- Inside a submersible probe, this part takes a 100 N pull on the cable before it reaches the solder joints. It also keeps two O-rings in their gland and holds a second water barrier round the cable's end.
- Datum: the front end of the gland tube. Plus is rearward, the way the cable leaves.
- Gland: 12.5 mm outside, 7.2 mm deep. Its bore is 9.8 mm at the end and 8.3 mm from 2 mm in, where the O-rings begin.
- Cable: 5 mm jacket. A hexagonal crimp ring on it, 6 mm across flats and 5 mm long, bears on this part from the front.
- The jacket must end 7 mm inside poured resin, with about as much resin again round the bare cores.
- Room: it must pass a 22 mm bore, and may reach 25 mm forward.
- 0 to 50 °C, damp if the O-rings leak.
- Yearly need: 2,000.

The pull runs rearward, so the part only has to sit in front of the gland and push on it. A flange 16 mm across and 2 mm thick does that. Its contact with the gland's end is about 47 mm², so 100 N gives 2 MPa. The crimp ring has less: a 6 mm hexagon round a 5.3 mm hole leaves 9 mm², 11 MPa if the resin takes nothing. ABS bears that.

In front stands a cup, 14 mm deep and 10.6 mm wide at its mouth. Half its depth is for the jacket and half for the bare cores. It is poured with the mouth up.

Behind, a nose 8.0 mm across and 2 mm long fills the gland's lead-in and holds the O-rings back. A skirt 5 mm long goes round the gland with 0.1 mm a side for adhesive, which closes the second barrier.

Cup and skirt open in opposite directions, so core and cavity form them without a slide. The walls are 1.3 to 2 mm.

The part in CadQuery (millimetres):

```python
"""Retaining plate. A potting cup in front; behind, a nose that holds the O-rings in and a skirt that is bonded round the cover's gland."""

from math import radians, tan
import cadquery as cq

DRAFT = 0.6  # degrees a side, on the cup, the skirt and the cable hole
SLOPE = tan(radians(DRAFT))
GLUE = 0.1
RAMP_L = 2
CABLE_HOLE = 5.3
GLAND_D = 12.5
GLAND_BORE = 8.2
PLATE_D, PLATE_T, SKIRT_L, CUP_D, CUP_BORE, CUP_L = 16, 2, 5, 14, 10.6, 14


def turned(*outline):
    """The solid that an outline of (diameter, z) sweeps about z."""
    return (
        cq.Workplane("XZ")
        .polyline([(d / 2, z) for d, z in outline])
        .close()
        .revolve(360, (0, 0, 0), (0, 1, 0))
    )


def drafted(d, length):
    """What a size has grown to after that length of draft on both sides."""
    return d + 2 * SLOPE * length


def cup_room():
    return (
        turned((0, 0), (drafted(CUP_BORE, -CUP_L), 0), (CUP_BORE, -CUP_L), (0, -CUP_L))
        .edges(">Z")
        .fillet(0.8)
    )


nose, skirt = GLAND_BORE - 2 * GLUE, GLAND_D + 2 * GLUE
plate = turned(
    (0, -PLATE_T - CUP_L),
    (drafted(CUP_D, -CUP_L), -PLATE_T - CUP_L),
    (CUP_D, -PLATE_T),
    (PLATE_D, -PLATE_T),
    (drafted(PLATE_D, -PLATE_T - SKIRT_L), SKIRT_L),
    (drafted(skirt, SKIRT_L), SKIRT_L),
    (skirt, 0),
    (nose, 0),
    (nose, RAMP_L),
    (drafted(CABLE_HOLE, PLATE_T + RAMP_L), RAMP_L),
    (CABLE_HOLE, -PLATE_T),
    (0, -PLATE_T),
).cut(cup_room().translate((0, 0, -PLATE_T)))

result = plate
```
